A motorcycle's brake pedal pushes its master cylinder through a clevis that lies inboard of the footrest hanger, and this part bridges the gap. From the pedal lever's inboard face, the lever offers a 12 H7 seat 4 mm deep with a mouth opened to 13 mm, and an M8 screw that reaches 11.7 mm past the seat's floor; the hanger fills 7.1 to 19.1 mm; an adjustable stop meets the part from below at 13 mm, 7 mm under its axis; and the clevis, 8 x 16 to DIN 71752, starts at 20 mm and must be removable. It carries 1.6 kN at the clevis's middle on every hard stop, in the wet; 300 a year.

The clevis overhangs, so the pin bends: 1.6 kN x 8 mm = 12.8 Nm, or about 265 MPa in a 7.9 mm pin before any notch effect. Aluminium would leave little for fatigue. I use quenched and tempered 42CrMo4, turned and zinc plated.

The pin's root has a 1.5 mm radius; I estimate 475 MPa there, against a yield of 750, still to be tested. The radius and its shoulder also hold the clevis clear of the hanger. Behind the shoulder the body is 14 mm across, which gives the stop its surface.

An 18 mm foot bears on the lever, with two flats for a spanner. The spigot, 3.5 mm long, takes the side load, and the screw clamps. The thread is 14 mm deep and its core hole ends 3 mm short of the shoulder, so the root stands on solid steel. A 2 mm cross hole takes a split pin, which keeps washer and clevis on.

The part in CadQuery (millimetres):

```python
"""Clevis stud."""

from math import radians, tan
import cadquery as cq

EDGE = 0.7  # chamfer at the spigot's end and the pin's tip
WASHER_T = 1.6
STUD_SEAT_D = 12
STUD_SPIGOT_D, STUD_SPIGOT_L = STUD_SEAT_D - 0.03, 3.5
STUD_THREAD_L = 14
STUD_FOOT_D, STUD_FOOT_L, STUD_FLATS = 18, 6, 16
STUD_D, STUD_PIN_D, CLEVIS_Z, CLEVIS_W = 14, 7.9, 20, 16
STUD_ROOT_R = 1.5  # the pin's root; with the shoulder it keeps the clevis clear of the hanger
STUD_SHOULDER = CLEVIS_Z - STUD_ROOT_R
STUD_HOLE_D, STUD_HOLE_Z, STUD_L = 2, CLEVIS_Z + CLEVIS_W + WASHER_T + 1.4, 42


def turned(profile):
    """A piece turned about z from its profile [(r, z), ...]."""
    return cq.Workplane("XZ").polyline(profile).close().revolve(360, (0, 0, 0), (0, 1, 0))


def drilled(d, depth):
    """A blind hole down from z = 0, with the drill's point."""
    return turned([(0, 0), (0, -depth - d / 2 * tan(radians(20))), (d / 2, -depth), (d / 2, 0)])


def tapped(d, pitch, length):
    """A blind thread down from z = 0; the core hole runs three pitches further."""
    thread = turned([(0, 0), (0, -length), (d / 2, -length), (d / 2, 0)])
    return drilled(d - pitch, length + 3 * pitch).union(thread)


stud = (
    cq.Workplane("XY")
    .circle(STUD_FOOT_D / 2)
    .extrude(STUD_FOOT_L)
    .intersect(cq.Workplane("XY").box(STUD_FLATS, 2 * STUD_FOOT_D, 4 * STUD_FOOT_L))
    .union(cq.Workplane("XY").circle(STUD_SPIGOT_D / 2).extrude(-STUD_SPIGOT_L))
    .union(cq.Workplane("XY").circle(STUD_D / 2).extrude(STUD_SHOULDER))
    .union(cq.Workplane("XY").circle(STUD_PIN_D / 2).extrude(STUD_L))
)

# the pin's root
stud = stud.edges(
    cq.selectors.BoxSelector(
        (-STUD_D / 2 + 1, -STUD_D / 2 + 1, STUD_SHOULDER - 0.5),
        (STUD_D / 2 - 1, STUD_D / 2 - 1, STUD_SHOULDER + 0.5),
        boundingbox=True,
    )
).fillet(STUD_ROOT_R)
stud = stud.faces("<Z or >Z").edges().chamfer(EDGE)

stud = stud.cut(
    tapped(8, 1.25, STUD_THREAD_L)
    .rotate((0, 0, 0), (1, 0, 0), 180)
    .translate((0, 0, -STUD_SPIGOT_L))
)
stud = stud.cut(
    cq.Workplane("XZ", origin=(0, 0, STUD_HOLE_Z))
    .circle(STUD_HOLE_D / 2)
    .extrude(STUD_D, both=True)
)

result = stud
```
